- Closes the fan end of a hoist motor and holds the rotor's rear bearing.
- Datum: the case's end face, z 0, inward positive.
- Case: bore 180 mm, four M8 threads on a 160 mm square. The stator stack begins at z 8.
- The winding's end reaches out to z -23 at most, at radii from 60 to 84.
- Bearing 25 x 52 x 15 between z -43 and -28, free to slide; a wave washer behind it needs 2 mm and pushes with 150 N.
- Beyond it, a shaft seal 24 x 35 x 7.
- The fan turns from z -56 outward.
- The fan cowl goes over the shield; the same four M8 screws hold both, and round them the cowl bears on the shield at z -8.
- The rotor weighs about 12 kg and has an air gap of 0.4 mm, so its bearing must run true to the case bore.
- Dust and hosing. One a motor, 3,000 a year.

With a gap of only 0.4 mm, the bearing seat must be concentric with whatever centres the shield. So the spigot, 179.92 mm in the 180 bore, and the seats for bearing and seal are turned in one chucking. The blank is die-cast in A380, which gives the dish and its hub almost finished.

The shield is a dish 38 mm deep with a 4.5 mm wall. Its floor lies at z -33.5, clear of the winding, and the hub carries on outward to z -54.5, just short of the fan. The spigot is 7.3 mm long and ends 0.7 mm before the stator, whose stack length varies by a lamination.

The bearing bore is a plain 52 mm down to z -45, so the outer ring can slide and the washer has its 2 mm. The seal's seat follows straight behind. A sharp edge there can shave the seal's rubber as it is pressed in, so the seat begins with a lead-in 1 mm deep at 20 degrees; behind it, 6 mm of full bore hold the seal. Four lugs 8 mm thick take the screws.

Metal alone doesn't seal the joint with the case against hosing: the spigot has 0.04 mm of play all round, and the rim beside it, 3.5 mm wide, bears metal to metal. So an unbroken bead of non-hardening sealing compound goes on that rim before the shield is screwed on. The screws squeeze it to a film, so the shield still seats on metal; their holes lie outside the rim, but in the case they run on to its far end and open into the hoist, so the same compound goes on the screws' threads. Whoever takes the shield off must clean the rim and the threads, lay a new bead and coat the threads again.

The part in FreeCAD (millimetres):

```python
"""End shield."""

import math
import FreeCAD as App
import Part
from FreeCAD import Vector

TIGHT_R = 0.8
STOCK = 0.6
CLEARANCE = {3: 3.2, 4: 4.5, 5: 5.5, 6: 6.6, 8: 9}
MOTOR_FACE = -90
ROTOR_SEAL = (24, 35, 7)
SEAT_LEAD = (1, 20)  # leads the seal into its seat: depth, degrees


def corners(x, y):
    return [(i * x, j * y) for j in (1, -1) for i in (-1, 1)]


BEARINGS = {4210: (50, 90, 23), 6004: (20, 42, 12), 6205: (25, 52, 15), 6206: (30, 62, 16), 6210: (50, 90, 20), 6302: (15, 42, 13), 6305: (25, 62, 17)}
MOTOR_L = 250
MOTOR_END = MOTOR_FACE - MOTOR_L
MOTOR_SCREWS = corners(80, 80)
SHIELD_DEPTH, SHIELD_WALL, SHIELD_LUG = 38, 4.5, (18, 8)
STATOR_D = 180
STACK_Z = -332
STACK_ROOM = 0.7  # behind the stator, whose length strays by a lamination
ROTOR_SEATS, PRELOAD_GAP, SPIGOT_D, SPIGOT_L = (-383, -158), 2, STATOR_D - 0.08, STACK_Z - MOTOR_END - STACK_ROOM  # the end shield's spigot shuts the stator in


def slope(angle):
    return math.tan(math.radians(angle))


def rod(d, z0, z1, at=(0, 0)):
    return Part.makeCylinder(d / 2, z1 - z0, Vector(at[0], at[1], z0))


def turn(*points):
    """Revolves an outline of (diameter, z) about z; a third number rounds that corner."""
    spots = [Vector(point[0] / 2, 0, point[1]) for point in points]
    starts, ends, arcs = [], [], []
    for i, point in enumerate(points):
        p = spots[i]
        if len(point) < 3:
            starts.append(p)
            ends.append(p)
            arcs.append(None)
            continue
        r = point[2]
        u = (spots[i - 1] - p).normalize()
        v = (spots[(i + 1) % len(spots)] - p).normalize()
        half = u.getAngle(v) / 2
        start, end = p + u * (r / math.tan(half)), p + v * (r / math.tan(half))
        middle = p + (u + v).normalize() * (r / math.sin(half) - r)
        starts.append(start)
        ends.append(end)
        arcs.append(Part.Arc(start, middle, end).toShape())
    edges = []
    for i, arc in enumerate(arcs):
        edges.append(Part.LineSegment(ends[i - 1], starts[i]).toShape())
        if arc:
            edges.append(arc)
    return Part.Face(Part.Wire(edges)).revolve(Vector(0, 0, 0), Vector(0, 0, 1), 360)


def slot(a, b, width, z):
    a, b = Vector(a[0], a[1], z), Vector(b[0], b[1], z)
    along = (b - a).normalize() * (width / 2)
    side = Vector(-along.y, along.x, 0)
    return Part.Wire([
        Part.LineSegment(a - side, b - side).toShape(),
        Part.Arc(b - side, b + along, b + side).toShape(),
        Part.LineSegment(b + side, a + side).toShape(),
        Part.Arc(a + side, a - along, a - side).toShape(),
    ])


def rib(a, b, width, root, tip, draft):
    root_width = width + 2 * abs(tip - root) * slope(draft)
    return Part.makeLoft([slot(a, b, root_width, root), slot(a, b, width, tip)], True, True)


FAR = 400  # past the end of any piece


def spigot():
    """Machines a face, and the spigot on it that enters the motor case."""
    return turn((SPIGOT_D, 0), (FAR, 0), (FAR, SPIGOT_L), (SPIGOT_D - 1.4, SPIGOT_L), (SPIGOT_D, SPIGOT_L - 0.7))


def end_shield_casting():
    floor, (_, bearing_d, bearing_w) = ROTOR_SEATS[0] - PRELOAD_GAP - MOTOR_END, BEARINGS[6205]
    mouth, lip = floor + PRELOAD_GAP + bearing_w + 1, floor - ROTOR_SEAL[2]
    # the lugs start inside the cavity, which trims them to the wall
    lugs = [rib((x / 2, y / 2), (x, y), SHIELD_LUG[0], STOCK, -SHIELD_LUG[1], draft=2) for x, y in MOTOR_SCREWS]
    body = turn((0, SPIGOT_L), (STATOR_D + 1, SPIGOT_L), (STATOR_D + 1.5, STOCK, TIGHT_R), (187, STOCK), (183, -SHIELD_DEPTH, 5), (61, -SHIELD_DEPTH, 2),
                (60, floor - 3.5, 2), (43, floor - 3.5, 1.5), (42, lip - 2.5, 1.5), (0, lip - 2.5))
    cavity = turn((0, SPIGOT_L), (176.5, SPIGOT_L), (174.5, SHIELD_WALL - SHIELD_DEPTH, 2), (61, SHIELD_WALL - SHIELD_DEPTH, 2), (60, mouth),
                  (bearing_d - 1, mouth), (bearing_d - 2, floor + STOCK, TIGHT_R),
                  (ROTOR_SEAL[1] - 1, floor + STOCK), (ROTOR_SEAL[1] - 1.6, lip + STOCK, TIGHT_R), (27.5, lip + STOCK), (27, lip - 2.5), (0, lip - 2.5))
    return body.multiFuse(lugs).removeSplitter().cut(cavity)


floor = ROTOR_SEATS[0] - PRELOAD_GAP - MOTOR_END
shield = end_shield_casting()
shield = shield.cut(spigot())  # the rim beside the spigot takes a bead of sealing compound
shield = shield.cut(rod(BEARINGS[6205][1], floor, 0))
shield = shield.cut(rod(ROTOR_SEAL[1], floor - ROTOR_SEAL[2], 0))
lead, angle = SEAT_LEAD
shield = shield.cut(Part.makeCone(ROTOR_SEAL[1] / 2, ROTOR_SEAL[1] / 2 + lead * slope(angle), lead, Vector(0, 0, floor - lead)))
for at in MOTOR_SCREWS:
    shield = shield.cut(rod(CLEARANCE[8], -SHIELD_LUG[1], 0, at))

result = shield.removeSplitter()
Part.show(result)
```
